This plate closes the top of a flat hub that holds six arms. All positions are from the hub's centre, x along the first arm.

It meets:
- six arm roots at 60° steps, with M4 threads at radii 130 and 174 mm, 20 mm to either side; each pushes inward with up to 1.15 kN in flight
- M3 spacers at radius 92 mm on the arms' lines and 158 mm midway between them
- six walls, 2 mm thick, at radius 165 mm between the arms, each with two tabs 24 mm long, 36 mm off its middle

With the plate in place, a hexagonal circuit board, 112 mm across flats, must lift out from the centre. A key must also reach the M3 screws below, at x ±107.9 and ±121.9, y ±56.5 and ±85.5.

A cover leaves 177 mm to its flats and 204 mm at the arms. Weight counts. 300 a year.

The plate works in compression between opposite arms, and the board's way out breaks the straight path. So metal is needed over the roots, round that opening and round the rim, and can go elsewhere. It is laser-cut from 2 mm 6061-T6 and anodised.

The board measures 129 mm across its corners. A round hatch of 136 mm lets it out with about 3 mm to spare on each side.

Six windows between radii 96 and 152 mm open the bays between the arms. Four of them uncover the screws below, and all six save weight. They leave a strip 64 mm wide over each root, where 1.15 kN gives 1,150 / (64 x 2) = 9 MPa. Their corners have 8 mm radii.

Between hatch and windows a ring 96 - 68 = 28 mm wide leads the force round the hatch, and is the most stressed part. When all six roots push alike, 1.15 kN runs along it, if the rim takes no share: 1,150 / (28 x 2) = 21 MPa. Bending adds 0.045 x 1,150 x 82 / (2 x 28² / 6) = 16 MPa. The sum of 37 MPa is far below the alloy's yield of about 240 MPa. Between spacers 92 mm apart the ring would buckle at about 1.5 kN, so it holds there too, with less to spare.

Outside the windows a 17 mm rim carries the outer spacers' holes and the slots for the walls' tabs. The outline is a hexagon, 169 mm to its flats, with noses to 196 mm that take the outer M4 screws.

The part in build123d (millimetres):

```python
"""Upper plate."""

import math
from build123d import *

ARMS = 6
HINGE_R = 355
INNER_L = 225
SHEET = 2  # the walls' thickness
PLATE_T = 2  # this plate's thickness
M3_CLEAR = 3.4
M4_CLOSE = 4.3
FLANGE_T = 9
ROOT_R = HINGE_R - FLANGE_T - INNER_L
BAND_X = (9, 53)
BAND_SPAN = 40
ROOT_BOLTS = [(x, side * BAND_SPAN / 2) for x in BAND_X for side in (-1, 1)]
PLATE_FLAT, PLATE_NOSE_R, PLATE_NOSE_W, PLATE_CORNER = 169, 196, 44, 4
WALL_R = 165
TAB_L = 24
TAB_AT = 36
STANDOFF_RIM_R = 158
STANDOFF_HATCH_R = 92
HATCH_R = 68
BAY_WINDOW_R0, BAY_WINDOW_R1, SPOKE_W = 96, 152, 64  # the upper plate's windows, and the strip left over each root


def tan(degrees):
    return math.tan(math.radians(degrees))


def turned(points, first=0):
    """Points repeated at every arm."""
    return [tuple(Vector(p).rotate(Axis.Z, first + 60 * k))[:2] for k in range(ARMS) for p in points]


ROOT_HOLES = turned([(ROOT_R + x, y) for x, y in ROOT_BOLTS])
POSTS = turned([(STANDOFF_RIM_R, 0)], 30) + turned([(STANDOFF_HATCH_R, 0)])
TAB_SLOT_W = SHEET + 0.2


def body_plate():
    """The plate before hatch and windows: a hexagon with a nose over each root, the screws' holes and slots for the walls' tabs."""
    root_r = (PLATE_FLAT - (PLATE_NOSE_W / 2 + 8) / 2) / math.cos(math.radians(30))
    half = PLATE_NOSE_W / 2
    with BuildSketch() as plate:
        Polygon(*turned([(root_r, -half - 8), (PLATE_NOSE_R, -half), (PLATE_NOSE_R, half), (root_r, half + 8)]), align=None)
        fillet(plate.vertices(), PLATE_CORNER)
        with Locations(*ROOT_HOLES):
            Circle(M4_CLOSE / 2, mode=Mode.SUBTRACT)
        with Locations(*POSTS):
            Circle(M3_CLEAR / 2, mode=Mode.SUBTRACT)
        with PolarLocations(WALL_R, ARMS, start_angle=30):
            with Locations((0, TAB_AT), (0, -TAB_AT)):
                SlotCenterToCenter(TAB_L, TAB_SLOT_W, rotation=90, mode=Mode.SUBTRACT)
    return plate.sketch


half = [r * tan(30) - SPOKE_W / 2 / math.cos(math.radians(30)) for r in (BAY_WINDOW_R0, BAY_WINDOW_R1)]
with BuildSketch() as windows:  # the M3 screws below are reached through four of them
    with PolarLocations(0, ARMS, start_angle=30):
        Polygon((BAY_WINDOW_R0, -half[0]), (BAY_WINDOW_R1, -half[1]), (BAY_WINDOW_R1, half[1]), (BAY_WINDOW_R0, half[0]), align=None)
    fillet(windows.vertices(), 2 * PLATE_CORNER)
with BuildPart() as plate:
    with BuildSketch():
        add(body_plate())
        Circle(HATCH_R, mode=Mode.SUBTRACT)  # the board comes out through the hatch
        add(windows.sketch, mode=Mode.SUBTRACT)
    extrude(amount=PLATE_T)

result = plate.part
```
